- Job: hold a position sensor over the thumbnail of a data glove while the thumb bends freely. The wearer must be able to push the sensor in and take it out by hand.
- Datum: the thumb's end joint, with distances toward the tip positive.
- Thumb: about 20 × 20 mm at the joint, 17 × 15 mm at +18.5 mm, tip at +23.5 mm.
- Glove sleeve to join: about 20 mm across, ending at −3 mm.
- Sensor: 8.8 wide, 12 long, 3.4 mm high, flat over the nail from +8.5 mm. Its flat lead leaves toward the wrist through a boot 5.6 × 1.2 mm.
- Motion: the joint bends from 0 to 80°.
- Load: the lead pulls with up to about 1 N.
- Environment: bare skin, sweat, skin oil, repeated washing.
- Needed: 2,000 a year.

The part must grip a thumb, bend with it and still hold a sensor in place, so I make it of nitrile rubber, which stands skin oil. It is pressed round a core that leaves through the open end.

The wall is 1.2 mm. A collar on the palm side starts at about −9.5 mm and laps the sleeve by 5 to 8 mm, enough for a seam. From there two flank straps, about 6 to 9 mm wide, run past the joint. The back and the crease are open, so little rubber has to stretch or fold at 80°. A band behind the pad ties the straps together, and the pad itself is bare for touch.

Over the nail a hood encloses the sensor from 1.8 mm past its rear end. The sensor rides up a ramp and drops behind a 0.7 mm lip, which takes the lead's pull. The hood's flanks are solid, about 5 mm thick beside the sensor. A blind slot of 7 × 1.2 mm in each leaves about 1.6 mm there and lets the hood give as the sensor goes in. The hood carries a raised disc 7 mm across.

CAD program (FreeCAD, mm):

```python
"""Thimble. A cap with a hood over the thumb's nail, a band behind the pad, and two straps to a collar that laps the sleeve by 5 to 8.

The thumb points along +z with its back toward -y, and its end joint, the brief's datum, is at z = 53. The pod is the sensor.
"""

import math
import FreeCAD as App
import Part
from FreeCAD import Vector

THUMB_END = 50  # where the glove's sleeve ends, along the thumb
CAPSULE_WIDTH = 8.8
CAPSULE_LENGTH = 12
CAPSULE_HIGH = 3.4
THIMBLE_ROWS = [(40, -2.1, 0, 11.6, 11.6, 2), (48, -0.6, 0, 11.1, 11.2, 2), (58, 0.5, 0, 11.6, 11.4, 2), (65, 0.5, 0.5, 11, 10.2, 2.3),
                (71.5, 0.7, 1.3, 9.6, 8.6, 2.5), (78, 1, 2, 7.4, 7.2, 2.5)]
THIMBLE_WALL, THUMB_NAIL_AT, COLLAR_AT, COLLAR_SLANT = 1.2, 61.5, 43.5, 8
HOOD_AT, HOOD_LIP, HOOD_DISC, HOOD_DISC_Y = 1.8, 0.7, 7, 7.5  # the hood over the thumb's pod: its edge, the lip behind the pod, and its disc
HOOD_SLOT = ((-11, 66.5), 85, 7)  # middle, turn and length


def row_at(rows, s):
    """The row at s, on curves that pass through the given rows and never overshoot them."""
    rates = [[(v - u) / (b[0] - a[0]) for u, v in zip(a, b)] for a, b in zip(rows, rows[1:])]
    slopes = [rates[0], *([2 * p * q / (p + q) if p * q > 0 else 0 for p, q in zip(a, b)] for a, b in zip(rates, rates[1:])), rates[-1]]
    k = min(max(sum(r[0] <= s for r in rows) - 1, 0), len(rows) - 2)
    h = rows[k + 1][0] - rows[k][0]
    t = (s - rows[k][0]) / h
    return [(1 + 2 * t) * (1 - t) ** 2 * a + t * (1 - t) ** 2 * h * p + t * t * (3 - 2 * t) * b + t * t * (t - 1) * h * q
            for a, b, p, q in zip(rows[k], rows[k + 1], slopes[k], slopes[k + 1])]


def skin(rows, s, angle=0.0, lift=0.0):
    """The point at s that stands lift off the surface; angle runs round it from the middle of the back."""
    def point(s, angle, grow=0.0):
        _, u, v, a, b, n = row_at(rows, s)
        du, dv = math.sin(math.radians(angle)), -math.cos(math.radians(angle))
        r = (abs(du) ** n + abs(dv) ** n) ** (-1 / n)
        return Vector(u + (a + grow) * r * du, v + (b + grow) * r * dv, s)

    along = point(s, angle + 1) - point(s, angle - 1)
    out = Vector(along.y, -along.x, 0).normalize()
    slope = (point(s + 0.5, angle) - point(s - 0.5, angle)).dot(out)
    return point(s, angle, lift * min(math.hypot(1, slope), 1.8))


def soft_body(rows, lift, rise, dome, step=5.0, count=32):
    """A smooth solid through rows, grown by lift and by rise(s, angle); dome rounds its far end over that length."""
    first, last = rows[0][0] - lift, rows[-1][0]
    straight = last - dome
    steps = round((straight - first) / step)
    stations = [(first + (straight - first) * k / steps, 1) for k in range(steps + 1)]
    stations += [(straight + (dome + lift) * math.sin(math.radians(a)), math.cos(math.radians(a))) for a in (16, 30, 42, 53, 63, 72, 80)]
    angles = [360 * k / count - 180 for k in range(count)]
    sections = []
    for s, size in stations:
        on = min(max(s, rows[0][0]), last)
        centre = Vector(*row_at(rows, on)[1:3], on)
        ring = [(skin(rows, on, a, lift + rise(s, a)) - centre) * size + Vector(centre.x, centre.y, s) for a in angles]
        curve = Part.BSplineCurve()
        curve.interpolate(Points=ring, PeriodicFlag=True, Parameters=[float(k) for k in range(count + 1)])
        sections.append(Part.Wire([curve.toShape()]))
    return Part.makeLoft(sections, True, False, False, 8)


def hump(angle, flat, foot):
    """1 within flat of the middle, falling smoothly to 0 at foot; in degrees round the back, or in mm along the thumb."""
    return (1 + math.cos(math.pi * min(max((abs(angle) - flat) / (foot - flat), 0), 1))) / 2


def seat(near, far, across, proud=0.15):
    """The placement of a sensor's underside, with y from near toward far."""
    along = (far - near).normalize()
    out = across.cross(along).normalize()
    return App.Placement(near + out * proud, App.Rotation(along.cross(out), along, out, "ZXY"))


POD_PLACE = seat(skin(THIMBLE_ROWS, THUMB_NAIL_AT), skin(THIMBLE_ROWS, THUMB_NAIL_AT + CAPSULE_LENGTH), Vector(1, 0, 0), 0.1)


def rounded(corners, x):
    """A flat face at x through (y, z, radius) corners."""
    points = [Vector(x, y, z) for y, z, _ in corners]
    bends = []  # start, middle and end of each corner
    for k, (_, _, radius) in enumerate(corners):
        corner = points[k]
        if not radius:
            bends.append((corner, corner, corner))
            continue
        before = (points[k - 1] - corner).normalize()
        after = (points[(k + 1) % len(points)] - corner).normalize()
        half = before.getAngle(after) / 2
        reach = radius / math.tan(half)
        inward = (before + after).normalize()
        bends.append((corner + before * reach, corner + inward * (radius / math.sin(half) - radius), corner + after * reach))
    edges = []
    for k, (start, middle, end) in enumerate(bends):
        if corners[k][2]:
            edges.append(Part.Arc(start, middle, end).toShape())
        edges.append(Part.LineSegment(end, bends[(k + 1) % len(bends)][0]).toShape())
    return Part.Face(Part.Wire(edges))


def capsule_body():
    body = Part.makeBox(CAPSULE_WIDTH, CAPSULE_LENGTH, CAPSULE_HIGH, Vector(-CAPSULE_WIDTH / 2, 0, 0))
    body = body.makeFillet(1.4, [e for e in body.Edges if e.BoundBox.ZLength > CAPSULE_HIGH / 2])
    return body.makeFillet(0.9, [e for e in body.Edges if e.CenterOfMass.z > CAPSULE_HIGH - 0.001])


def thimble_body(lift, hood=0.0):
    rows, middle = [(THIMBLE_ROWS[0][0] - 3, *THIMBLE_ROWS[0][1:]), *THIMBLE_ROWS], THUMB_NAIL_AT + CAPSULE_LENGTH / 2 + 1.5
    return soft_body(rows, lift, lambda s, angle: hood * hump(angle, 24, 75) * hump(s - middle, 5, 12), dome=3, step=2)


def thimble_windows():
    """Over the end joint, in its crease, and at the thumb's pad."""
    base = THIMBLE_ROWS[0][0] - 2
    outlines = ([(-20, base, 0), (4, base, 0), (-1, 47, 4), (-4, 58.5, 4), (-20, 59.5, 0)], [(4, THUMB_END + 1, 2), (20, THUMB_END + 1, 0), (20, 58, 0), (5, 57, 2)],
                [(20, 65, 0), (20, 90, 0), (1, 90, 0), (2, 64, 3)])
    return [rounded(corners, -20).extrude(Vector(40, 0, 0)) for corners in outlines]


def hood_slots():
    """A slot in each flank of the hood, which lets it give."""
    (y, s), turn, length = HOOD_SLOT
    r = 1.2 / 2
    half = length / 2 - r
    outline = Part.Face(Part.Wire([
        Part.LineSegment(Vector(-half, -r, 0), Vector(half, -r, 0)).toShape(),
        Part.Arc(Vector(half, -r, 0), Vector(half + r, 0, 0), Vector(half, r, 0)).toShape(),
        Part.LineSegment(Vector(half, r, 0), Vector(-half, r, 0)).toShape(),
        Part.Arc(Vector(-half, r, 0), Vector(-half - r, 0, 0), Vector(-half, -r, 0)).toShape(),
    ]))
    # x to y, y to z and z to x, after the slot's own turn
    rotation = App.Rotation(Vector(1, 1, 1), 120) * App.Rotation(Vector(0, 0, 1), turn)
    slots = []
    for side in (-1, 1):
        x = THIMBLE_ROWS[-2][1] + side * (CAPSULE_WIDTH / 2 + THIMBLE_WALL + 0.4)
        face = outline.transformed(App.Placement(Vector(x, y, s), rotation).toMatrix())
        slots.append(face.extrude(Vector(side * 10, 0, 0)))
    return slots


def thimble_outside():
    body = thimble_body(0, CAPSULE_HIGH + THIMBLE_WALL)
    above = Part.makeBox(80, 80, 60, Vector(-40, -40, 0))
    above.Placement = App.Placement(Vector(0, 0, COLLAR_AT), App.Rotation(Vector(0, 1, 0), -COLLAR_SLANT)) * above.Placement
    body = body.common(above)
    disc = Part.makeCylinder(HOOD_DISC / 2, THIMBLE_WALL + 1, Vector(0, HOOD_DISC_Y, CAPSULE_HIGH))
    body = body.fuse(disc.transformed(POD_PLACE.toMatrix())).removeSplitter()
    return body.cut([*thimble_windows(), *hood_slots()])


def pod_room():
    """Under the hood, and the way by which the pod is pushed in, up a ramp and over the lip."""
    door = rounded([(-30, -0.3, 0), (-3, -0.3, 0), (0, HOOD_LIP, 0), (HOOD_AT, HOOD_LIP, 0), (HOOD_AT, 8, 0), (-30, 8, 0)], -CAPSULE_WIDTH / 2 - 0.5)
    room = door.extrude(Vector(CAPSULE_WIDTH + 1, 0, 0)).fuse(capsule_body()).removeSplitter()
    return room.transformed(POD_PLACE.toMatrix())


thimble = thimble_outside().cut([thimble_body(-THIMBLE_WALL), pod_room()])

result = thimble.removeSplitter()
Part.show(result)
```
